For a cart's steered front wheel we need the arm that the tie rod pushes. It is welded to the flat front face of a 40 mm square knuckle, 20 mm ahead of the kingpin axis, and beside the weld must not pass the knuckle's outboard face, where a brake plate stands 4 mm ahead of the front face. The tie rod's M12 ball stud stands upright 91 mm ahead of the kingpin axis and 10 mm outboard of it, with the ball's centre 21 mm above the arm's top face. If one wheel jams against a kerb, the servo puts its full 6.1 kN on that ball, across the cart. Make 120 a year, to live in road spray.

The ball sits above the arm, so a push on it bends the arm and also twists it. I take 16 mm S355 plate, laser-cut.

At the weld the arm is 29.8 mm wide, its outer edge 0.2 mm inside the knuckle's face. The bending lever is 91 - 20 = 71 mm: 433 N m on 16 × 29.8² / 6 = 2370 mm³, or 183 MPa. The ball is 29 mm above mid-thickness, so the twist is 177 N m, or about 95 MPa of shear. Together they equal some 245 MPa against a yield of 355. A 12 mm plate would come out at about yield.

These sums take the whole section, so the weld must go right through it. A root cut square would have to rely on fillets, and its outer edge, where the bending peaks, has only 0.2 mm of the knuckle's face beside it for one. So the root's top and bottom edges have 7 mm bevels at 45°, which leave a 2 mm land, and the joint is welded from both sides with full penetration. At its outer end the weld is ground flush with the knuckle's outboard face, where the brake plate sits.

The end is 30 mm wide with rounded corners, and reaches 15 mm past the centre of the stud's 12.3 mm hole. The arm is coated after welding.

The model, in CadQuery:

```python
"""Steering arm."""

import cadquery as cq

PIVOT_HOLE = 12.3
KNUCKLE = (40, 40, 99.5)
STEERING_ARM = 91
ARM_SPLAY = 10
STEERING_ARM_T = 16
ROOT_BEVEL = 7  # at 45°, above and below a 2 mm land, for a full-penetration weld

root, tip = -KNUCKLE[1] / 2, -STEERING_ARM - 15
corners = (
    (-10, root),
    (ARM_SPLAY - 15, tip),
    (ARM_SPLAY + 15, tip),
    (KNUCKLE[0] / 2 - 0.2, root - 10),
    (KNUCKLE[0] / 2 - 0.2, root),
)

arm = (
    cq.Workplane("XY")
    .polyline(corners)
    .close()
    .extrude(STEERING_ARM_T / 2, both=True)
    .edges("|Z")
    .edges("<Y")
    .fillet(13)
    .faces(">Z")
    .workplane(origin=(0, 0, 0))
    .pushPoints([(ARM_SPLAY, -STEERING_ARM)])
    .hole(PIVOT_HOLE)
    .edges("|X")
    .edges(">Y")
    .chamfer(ROOT_BEVEL)
)

result = arm
```
